- Lies between a row of eight battery cells and the aluminium back of their housing, which is also the heat sink of a power converter.
- The row's footprint is 414 x 160 mm. The gap for this part is 3 mm.
- The back can reach about 85 °C. As little of that heat as possible should get into the cells.
- Structural adhesive must pass through this part and bond every cell to the back. It is poured in place and must not run out.
- Transport shock: 20 g on 15.9 kg of cells, along the back. The adhesive may carry 0.2 MPa.
- Needed: 80,000 a year.

Two jobs compete for the same area: insulation wants foam everywhere, while the bond wants adhesive. The shock gives 15.9 x 9.81 x 20 = 3.1 kN, so at 0.2 MPa at least 15,600 mm² must be glued.

I cut two windows of 404 x 25 mm. They run the length of the row, so each reaches all eight cells. Less the gaps between cells, that is about 19,500 mm² and 0.16 MPa. Some 70% of the footprint stays foam.

The windows lie 62.5 mm either side of the middle, near the cells' ends, which holds them well against rocking. A 5 mm border remains all round and dams the adhesive until it sets.

The pad is 3 mm self-adhesive foam, cut with its windows in one stroke of a steel-rule die. It sticks to the back before the pour, so nothing creeps under the dams.

The model, in FreeCAD:

```python
"""Base pad. Keeps the converter's heat, which spreads through the housing's back, from the cells."""

import FreeCAD as App
import Part
from FreeCAD import Vector

FILM = 0.5
CORNER_R = 2  # cut sheets, bars and boards
CELLS = 8
CELL = (50, 160, 115.5)
PAD_T = 2
PITCH = CELL[0] + PAD_T
CELLS_L = CELLS * PITCH - PAD_T
BASE_SHEET = (CELLS_L, CELL[1], FILM)
BASE_PAD = (*BASE_SHEET[:2], 3)
BED_W, BED_DAM = 25, 5
CELL_BED, BEDS = (CELLS_L - 2 * BED_DAM, BED_W, BASE_PAD[2] + FILM), [(0, s * ((CELL[1] - BED_W) / 2 - BED_DAM)) for s in (1, -1)]


def rounded_box(w, h, t, r, at=(0, 0)):
    x, y = at
    box = Part.makeBox(w, h, t, Vector(x - w / 2, y - h / 2, 0))
    return box.makeFillet(r, [e for e in box.Edges if e.BoundBox.ZLength > t / 2])


def bed_dam(w, h, t):
    """A sheet with a window for each bed."""
    sheet = rounded_box(w, h, t, CORNER_R)
    for at in BEDS:
        sheet = sheet.cut(rounded_box(*CELL_BED[:2], t, CORNER_R, at))
    return sheet


result = bed_dam(*BASE_PAD)
Part.show(result)
```
